Background: the last intermediate shaft of a robot's spur gearbox. It takes torque from a pressed-on wheel and passes it to the large output wheel.

Measured from the outer face of the lower bearing, in mm:
- Bearings 6205 (25 x 52 x 15) at 0 to 15 and 72 to 87. Their outer rings slide in the housings.
- Output wheel: module 2.5, 104 teeth, 20°, face from 33 to 57, centre distance 151.18.
- Driven wheel: module 1.5, 96 teeth, bore 32 without a keyway, 58 to 71.
- Peak torque at the output wheel is 1,200 N m, in both directions.
- Runs in oil. The shaft is assembled on the bench and lowered in complete.
- 3,000 a year, three in each robot.

The centre distance and the 104-tooth wheel leave room for 17 teeth, the fewest that a 20° standard tooth allows without undercut. At 1,200 / 6.12 = 196 N m the teeth carry 9.2 kN, so they must be hard. I cut them in one with the shaft, from 16MnCr5, hobbed and case-hardened with ground flanks. A separate pinion would leave little metal between bore and tooth root.

The teeth run from 31 to 58, past both faces of the output wheel, so small axial errors cost no contact width.

The wheel seat is 32.09 for a bore of 32. That squeeze gives about 275 MPa, which holds some 690 N m at a friction of 0.12, so no key is needed. Journals of 25.01 take the bearings, against shoulders of 31. Journals and wheel seat are ground in one holding to keep runout down.

The model, in FreeCAD:

```python
"""Second shaft. Its lower end is at z = 5: heights here are 5 more than those from the lower bearing's outer face."""

import math
import FreeCAD as App
import Part
from FreeCAD import Vector


def polar(radius, angle, centre=(0, 0)):
    return centre[0] + radius * math.cos(math.radians(angle)), centre[1] + radius * math.sin(math.radians(angle))


EDGE = 0.5  # lead-in on turned edges
SEAT = 0.01  # a journal over its bearing's bore (k5)
HARD_SHRINK = 0.09  # the wheel seat over the bore of the wheel that is pressed on it
BACKLASH = 0.02  # off each tooth, in modules
BEARINGS = {"6205": (25, 52, 15)}  # bore, outside, width
STAGE_3 = (2.5, 17, 104)
CASE_JOINT = 77
OUTPUT_WHEEL = (38, 62)
SECOND_WHEEL = (63, 76)
SECOND_FOOT = 5


def revolved(points, edge=EDGE):
    """Revolves a section of (diameter, z), listed anticlockwise, and chamfers its square outside corners."""
    points, section = [Vector(d / 2, 0, z) for d, z in points], []
    for before, at, after in zip(points[-1:] + points, points, points[1:] + points[:1]):
        a, b = before - at, after - at
        size = min(edge, 0.4 * a.Length, 0.4 * b.Length)
        square = size and at.x and abs(a.dot(b)) < 1e-9 and a.cross(b).y > 0
        section += [at + a * (size / a.Length), at + b * (size / b.Length)] if square else [at]
    face = Part.Face(Part.makePolygon(section + section[:1]))
    return face.revolve(Vector(0, 0, 0), Vector(0, 0, 1), 360)


def stepped(start, outside, edge=EDGE):
    """A turned body from z = start: each (diameter, z) runs up to that z."""
    points = [(0, start)]
    for (d, z), low in zip(outside, [start] + [z for _, z in outside]):
        points += [(d, low), (d, z)]
    return revolved(points + [(0, outside[-1][1])], edge)


def half_tooth(module, teeth, radius, thinner=BACKLASH):
    """Half the angle, in radians, that a 20 degree involute tooth takes at this radius."""
    involute = lambda a: math.tan(a) - a
    base = module * teeth / 2 * math.cos(math.radians(20))
    return (math.pi / 2 - thinner) / teeth + involute(math.radians(20)) - involute(math.acos(min(base / radius, 1)))


def tip_d(module, teeth):
    return module * (teeth + 2)


def cut_teeth(blank, module, teeth, start, end):
    """Cuts spur teeth into a blank; one tooth stands on +x."""
    pitch_r = module * teeth / 2
    root, tip = pitch_r - 1.25 * module, pitch_r + 1.05 * module
    foot = pitch_r * math.cos(math.radians(20))
    edges = []
    for k in range(teeth):
        at = lambda r, side, n=k: Vector(*polar(r, 360 * n / teeth + side * math.degrees(half_tooth(module, teeth, r))), start)
        for side in (-1, 1):
            flank = Part.BSplineCurve()
            flank.interpolate([at(foot + (tip - foot) * n / 6, side) for n in range(7)])
            edges += [Part.makeLine(at(root, side), at(foot, side)), flank.toShape()]
        edges += [Part.makeLine(at(tip, -1), at(tip, 1)), Part.makeLine(at(root, 1), at(root, -1, k + 1))]
    toothed = Part.Face(Part.Wire(Part.sortEdges(edges)[0])).extrude(Vector(0, 0, end - start))
    gaps = Part.makeCylinder(tip + module, end - start, Vector(0, 0, start)).cut(toothed)
    # the blank's seam goes in a gap, so that it splits no tooth
    return blank.rotated(Vector(0, 0, 0), Vector(0, 0, 1), 180 / teeth).cut(gaps)


def spur_gear(module, teeth, span, below=(), above=()):
    """A gear with hubs: below lists (diameter, start) and above (diameter, end), in rising order."""
    starts = [z for _, z in below] + [span[0]]
    blank = stepped(starts[0], [*zip([d for d, _ in below], starts[1:]), (tip_d(module, teeth), span[1]), *above])
    return cut_teeth(blank, module, teeth, *span)


low, high = SECOND_WHEEL
bore, _, width = BEARINGS["6205"]

result = spur_gear(*STAGE_3[:2], (OUTPUT_WHEEL[0] - 2, low), [(bore + SEAT, SECOND_FOOT), (31, SECOND_FOOT + width)],
                   [(32 + HARD_SHRINK, high), (31, CASE_JOINT), (bore + SEAT, CASE_JOINT + width)])
Part.show(result)
```
